A light-coloured rim is wanted for a 65 × 26 mm model-car tyre, 40 a year and without moulds. The tyre's beads are 2.5 mm wide, sit on a 47 mm diameter between 9 and 11.5 mm either side of its mid-plane, and are glued under 50 mm lips; a foam ring fills the space between them. A 12 mm hexagon hub, 7 mm long, ends 1.6 mm outboard of the mid-plane and must locate the rim. Its 4 mm axle runs on to 13.1 mm, carrying a 9 mm washer and an M4 lock nut, 7 mm across flats, that clamp 4.5 mm of rim against the hub. One wheel may carry 52 N at a walking push.

Grooves for the beads on both sides, a hexagon socket inside and open spokes outside would need a complicated mould. Powder printing in white PA12 makes them in one piece without supports.

The barrel has a 44 mm bore under the 47 mm seat, so its wall is 1.5 mm. From 11 mm either side of the mid-plane the bore flares to 47.5 mm at the face, which leaves only 0.8 mm at the outer corner of each bead groove. If all 52 N pushed sideways on 20 mm of the lip, 1.05 mm from the middle of that section, the bending stress there would be 52 × 1.05 / (20 × 0.8² / 6) = 26 MPa, against a strength of about 45 MPa for printed PA12. A 1.3 mm rib inboard of each bead closes the groove against the 50 mm lip.

The socket is 12.3 mm across flats and 5 mm deep, so the hub still stands out 2 mm. Its mouth is chamfered to start the hub. Beyond it is the 4.5 mm web with a 4.3 mm hole, then a 13 mm recess that leaves room round the washer for a nut driver. All this sits in an 18 mm boss.

Eight pairs of spokes, each 1.6 mm wide and 7 mm deep, join boss and barrel. The depth lies along the axle, where it resists the wheel's side loads.

CAD program (FreeCAD, mm):

```python
"""Rim."""

import math

import FreeCAD as App
import Part
from FreeCAD import Vector

TYRE_W = 26
TRACK = 142
RIM_LIP_D, RIM_MOUTH_D, RIM_BORE_D, RIM_SEAT_D = 50, 47.5, 44, 47
RIM_LIP_W, BEAD_W, RIM_RIB_W = 1.5, 2.5, 1.3
RIM_WEB, RIM_BOSS_D, RIM_NUT_ROOM_D = 4.5, 18, 13
SPOKE_PAIRS, SPOKE_W, SPOKE_GAP, SPOKE_DEPTH = 8, 1.6, 2, 7
HUB_AF = 12
HUB_L = 7
HUB_PLAY = 0.3
AXLE_D = 4
COLLAR_L = 11
BEARING_FLANGE = 0.6
BRACKET_T = 10
BRACKET_X = 49


def turned(points):
    """A body of revolution about z through (radius, z) points."""
    profile = Part.makePolygon([Vector(r, 0, z) for r, z in points + points[:1]])
    return Part.Face(profile).revolve(Vector(0, 0, 0), Vector(0, 0, 1), 360)


BEARING_OUT = BRACKET_X + BRACKET_T / 2 + BEARING_FLANGE
HUB_X = BEARING_OUT + COLLAR_L
WEB_Z = HUB_X + HUB_L - TRACK / 2  # from the wheel's middle
BEAD_OUT = TYRE_W / 2 - RIM_LIP_W
BEAD_IN = BEAD_OUT - BEAD_W

face, lip, seat = TYRE_W / 2, RIM_LIP_D / 2, RIM_SEAT_D / 2
half = [(seat, BEAD_IN - RIM_RIB_W), (lip, BEAD_IN - RIM_RIB_W), (lip, BEAD_IN), (seat, BEAD_IN), (seat, BEAD_OUT), (lip, BEAD_OUT), (lip, face),
        (RIM_MOUTH_D / 2, face), (RIM_BORE_D / 2, BEAD_OUT - 0.5)]
barrel = turned(half + [(r, -z) for r, z in half[::-1]])
socket, spoke_top = WEB_Z - HUB_L + 2, face - 2

# twin spokes, from just inside the boss to just inside the barrel
spokes = []
spoke_start = RIM_BOSS_D / 2 - 1
spoke_end = RIM_BORE_D / 2 + 0.5
for i in range(SPOKE_PAIRS):
    for y in (-SPOKE_GAP / 2 - SPOKE_W, SPOKE_GAP / 2):
        spoke = Part.makeBox(spoke_end - spoke_start, SPOKE_W, SPOKE_DEPTH,
                             Vector(spoke_start, y, spoke_top - SPOKE_DEPTH))
        spoke.rotate(Vector(0, 0, 0), Vector(0, 0, 1), i * 360 / SPOKE_PAIRS)
        spokes.append(spoke)

boss = Part.makeCylinder(RIM_BOSS_D / 2, spoke_top - socket, Vector(0, 0, socket))
rim = barrel.multiFuse([boss] + spokes).removeSplitter()

# hexagonal socket for the hub
corner_r = (HUB_AF + HUB_PLAY) / 2 / math.cos(math.pi / 6)
corners = [Vector(corner_r * math.cos(i * math.pi / 3), corner_r * math.sin(i * math.pi / 3), socket) for i in range(6)]
hexagon = Part.Face(Part.makePolygon(corners + corners[:1]))
rim = rim.cut(hexagon.extrude(Vector(0, 0, WEB_Z - socket)))
mouth = [e for e in rim.Edges
         if len(e.Vertexes) == 2 and isinstance(e.Curve, (Part.Line, Part.LineSegment))
         and all(abs(v.Z - socket) < 0.01 for v in e.Vertexes)]
rim = rim.makeChamfer(0.4, mouth)

# axle hole and room for the nut
nut_z = WEB_Z + RIM_WEB
rim = rim.cut(Part.makeCylinder((AXLE_D + HUB_PLAY) / 2, spoke_top - socket, Vector(0, 0, socket)))
rim = rim.cut(Part.makeCylinder(RIM_NUT_ROOM_D / 2, spoke_top - nut_z, Vector(0, 0, nut_z)))

result = rim.removeSplitter()
Part.show(result)
```
